- Back plate and centre pole of a loudspeaker's magnet; they lead the flux from the magnet's back to the inside of the coil's gap.
- Datum: the pole's front end, on the axis; depths run backward.
- Front plate: 4 mm thick, bore 27.2 mm, its front face at 0.
- Ring magnet behind it: 80 mm outside, 40 mm bore, 15 mm thick, bonded to this part.
- Moving coil former: bore 25.5 mm; at full travel it reaches 10 mm deep. It needs 0.2 mm of room all round.
- A tweeter's post stands on the pole: M4 screw on the axis, reaching 7 mm in; a locating peg, 3 mm across and 2.5 mm long, 6.3 mm off the axis.
- Opposite the peg, also 6.3 mm off, two 1.2 mm leads must pass out to the back and turn sideways.
- 30,000 a year.

Flux needs soft iron without a joint between pole and plate, so this is one cold forging in low-carbon C10C steel, then drilled, tapped and zinc plated.

The pole is 25 mm across, which leaves the former 0.25 mm all round, and stands 19 mm above its plate, so it ends flush with the front plate. Even where all three holes cross it, it keeps about 460 mm² for a gap of π × 26.1 × 4 = 328 mm².

The plate is 72 mm across and 4 mm thick. With a sharp root, flux would enter it through π × 25 × 4 = 314 mm², less than the gap. A taper from 29 to 25 mm raises this to 364 mm² and helps the metal flow in forging. It starts 5 mm behind the coil's deepest point.

The M4 thread is 10 mm deep. The 3.2 mm lead hole is countersunk at the back, where the wires turn.

CAD program (FreeCAD, mm):

```python
"""Yoke. The plate's back lies at z = 0; the pole's front end, the brief's datum, is at z = 23, so depths run toward -z."""

import FreeCAD as App
import Part
from FreeCAD import Vector

IRON_D = 72
IRON_T = 4
POLE_D = 25
FERRITE_T = 15
YOKE_H = 2 * IRON_T + FERRITE_T
YOKE_SECTION = [(0, 0), (IRON_D / 2 - 0.5, 0), (IRON_D / 2, 0.5), (IRON_D / 2, IRON_T - 0.5), (IRON_D / 2 - 0.5, IRON_T), (POLE_D / 2 + 2, IRON_T),
                (POLE_D / 2, IRON_T + 4), (POLE_D / 2, YOKE_H - 0.3), (POLE_D / 2 - 0.3, YOKE_H), (0, YOKE_H)]
POST_THREAD, POST_CORE, POST_TAP, POST_DRILL = 4, 3.3, 10, 13  # M4 in the pole
LEAD_R = 6.3
LEAD_HOLE = 3.2
LEAD_SINK = 5
KEY_H = 2.5


def turned(*points):
    """A solid of revolution from its (r, z) corners."""
    corners = [Vector(r, 0, z) for r, z in points]
    face = Part.Face(Part.makePolygon(corners + corners[:1]))
    return face.revolve(Vector(0, 0, 0), Vector(0, 0, 1), 360)


yoke = turned(*YOKE_SECTION)
yoke = yoke.cut(Part.makeCylinder(POST_THREAD / 2, POST_TAP, Vector(0, 0, YOKE_H - POST_TAP)))
yoke = yoke.cut(Part.makeCylinder(POST_CORE / 2, POST_DRILL, Vector(0, 0, YOKE_H - POST_DRILL)))
yoke = yoke.cut(Part.makeCylinder(LEAD_HOLE / 2, KEY_H + 1, Vector(-LEAD_R, 0, YOKE_H - KEY_H - 1)))

# way out for the tweeter's leads, eased where they turn
yoke = yoke.cut(Part.makeCylinder(LEAD_HOLE / 2, YOKE_H, Vector(LEAD_R, 0, 0)))
yoke = yoke.cut(Part.makeCone(LEAD_SINK / 2, 0, LEAD_SINK / 2, Vector(LEAD_R, 0, 0)))

result = yoke
Part.show(result)
```
